One sheet of a servo motor's stator stack, 120 mm long.

- Rotor: six poles, 74.8 mm over its bandage, 0.6 mm running gap, about 0.8 T in the gap, estimated 2.6 mWb a pole. At 3000 rpm the field changes at 150 Hz.
- Winding: nine coils, each side in its own slot, 18 slots in all. A side is 57 wires of 1.06 mm inside a 0.3 mm liner with a 0.5 mm wedge. Wires are pulled in through the slot mouths.
- Frame: aluminium, bored 124 mm, shrunk over the stack at 150 °C.
- Two 4 mm pins rise through the frame at the bottom, to a radius of 60.3 mm. They must be able to hold 45.1 N m when the hot frame lets go.
- Quantity: 360,000 sheets a year.

At 360,000 a year a progressive die is the obvious tool. The sheet is M400-50A, 0.5 mm thick, fine enough for 150 Hz; 240 make the stack.

The bore is 76 mm. Teeth are 7 mm wide with parallel sides, so the flux density stays level along them: 0.8 T × 13.3 / 7 = 1.5 T. Behind the slots 8.5 mm of yoke carries half a pole's flux at 0.0013 / (0.0085 × 0.12) = 1.3 T.

Each slot has about 130 mm² for 50 mm² of copper plus insulation and the gaps between round wires. Its 3 mm mouth passes the wire, and its outer corners are rounded 2 mm for the folded liner.

The outside is 124.08 mm, for a 0.08 mm shrink fit. A keyway 4.1 wide, with its floor at radius 60, takes the pins. It lies behind a tooth, where the yoke has most metal.

CAD program (CadQuery, mm):

```python
"""Stator lamination."""

import math
import cadquery as cq

DOWEL_HOLE = 4.1
SHEET_T = 0.5
STATOR_D, STATOR_BORE, STATOR_SHRINK = 124, 76, 0.08
KEYWAY = (DOWEL_HOLE, 60)
SLOTS, TOOTH_W, SLOT_MOUTH, SLOT_NEAR, SLOT_FAR, SLOT_R = 18, 7, 3, 39.5, 53.5, 2
SLOT_ANGLE = 360 / SLOTS


def slot_flank(x):
    """Half the width of a slot at x, between teeth with parallel sides."""
    half = math.radians(SLOT_ANGLE / 2)
    return x * math.tan(half) - TOOTH_W / 2 / math.cos(half)


def mirrored(side):
    return side + [(x, -y) for x, y in side[::-1]]


SLOT = mirrored([
    (STATOR_BORE / 2 - 1, SLOT_MOUTH / 2),
    (SLOT_NEAR, SLOT_MOUTH / 2),
    (SLOT_NEAR, slot_flank(SLOT_NEAR)),
    (SLOT_FAR, slot_flank(SLOT_FAR)),
])

slot = cq.Workplane("XY").polyline(SLOT).close().extrude(SHEET_T).edges("|Z and >X").fillet(SLOT_R)

sheet = (
    cq.Workplane("XY")
    .circle((STATOR_D + STATOR_SHRINK) / 2)
    .circle(STATOR_BORE / 2)
    .extrude(SHEET_T)
)
for i in range(SLOTS):
    sheet = sheet.cut(slot.rotate((0, 0, 0), (0, 0, 1), i * SLOT_ANGLE))

keyway = (
    cq.Workplane("XY")
    .center(0, -KEYWAY[1] - KEYWAY[0] / 2)
    .rect(KEYWAY[0], KEYWAY[0])
    .extrude(SHEET_T)
)

result = sheet.cut(keyway)
```
